- The standing axle of a toothed idler that turns a robot's drive belt back.
- Datum: the face of a flat slide with an M5 thread, from which the axle stands out on one side.
- The idler is 19 mm wide and must start 1 mm from the datum.
- Two ball bearings 688 (8 × 16 × 5 mm) are pressed into its ends, flush. Their inner rings measure 10.6 mm outside, and the outer rings start at 10.7 mm.
- A loose spacer with an 8.1 mm bore fills the 9 mm between the inner rings.
- An M5 screw with a 9.5 mm head holds everything to the slide.
- The inner rings must be clamped, and go on without force through the balls.
- Radial load 150 N, at up to 180 rpm. Damp air.
- Yearly need: 40.

The outer rings turn with the idler and are pressed, so the inner rings can slide on. I make the journal 7.98 mm, 0.02 mm under their bore, and they go on by hand.

A collar 1 mm thick sets the idler off the slide. At 10.6 mm it covers the inner ring fully and stays off the outer one.

Beyond the collar the journal is 18.8 mm long, 0.2 mm less than the idler's width. The screw's head therefore lands on the second inner ring, not on the sleeve, and clamps ring, spacer and ring against the collar. A longer sleeve would leave them loose.

The 5.2 mm bore passes the M5 screw and leaves 1.4 mm of wall. 150 N at 10.5 mm from the slide gives 1,575 / 41 = 38 MPa, which 303 stainless bears easily. It is turned from bar, with a small chamfer to lead the bearings on.

The part in FreeCAD (millimetres):

```python
"""X idler sleeve. The idler's axle. It ends short of the second bearing's face, so that the screw clamps both inner rings and their spacer against its collar.

The origin is the middle of the idler: the slide's face lies at z = -10.5, and the axle stands out from it toward +z.
"""

import FreeCAD as App
import Part
from FreeCAD import Vector


class Belt:
    """A toothed belt, the pulley that drives it and the idler that turns it back; both have 20 teeth."""

    def __init__(self, width, bearing, screw):
        self.width = width
        self.bearing = bearing
        self.screw = screw


JOURNAL_PLAY = 0.02
SLEEVE_COLLAR = 1
SLEEVE_SHORT = 0.2
X_BELT = Belt(15, (8, 10.6, 16), 5)  # HTD 5M, bearings 688


def idler_width(belt):
    return belt.width + 4


def journal_d(belt):
    return belt.bearing[0] - JOURNAL_PLAY


belt = X_BELT

half, journal, collar = idler_width(belt) / 2, journal_d(belt), belt.bearing[1]
bottom, top = -half - SLEEVE_COLLAR, half - SLEEVE_SHORT

part = Part.makeCylinder(collar / 2, SLEEVE_COLLAR, Vector(0, 0, bottom))
part = part.fuse(Part.makeCylinder(journal / 2, top + half, Vector(0, 0, -half))).removeSplitter()
part = part.makeChamfer(0.3, [e for e in part.Edges if abs(e.CenterOfMass.z - top) < 0.01])
part = part.cut(Part.makeCylinder(belt.screw / 2 + 0.1, top - bottom + 2, Vector(0, 0, bottom - 1)))

result = part
Part.show(result)
```
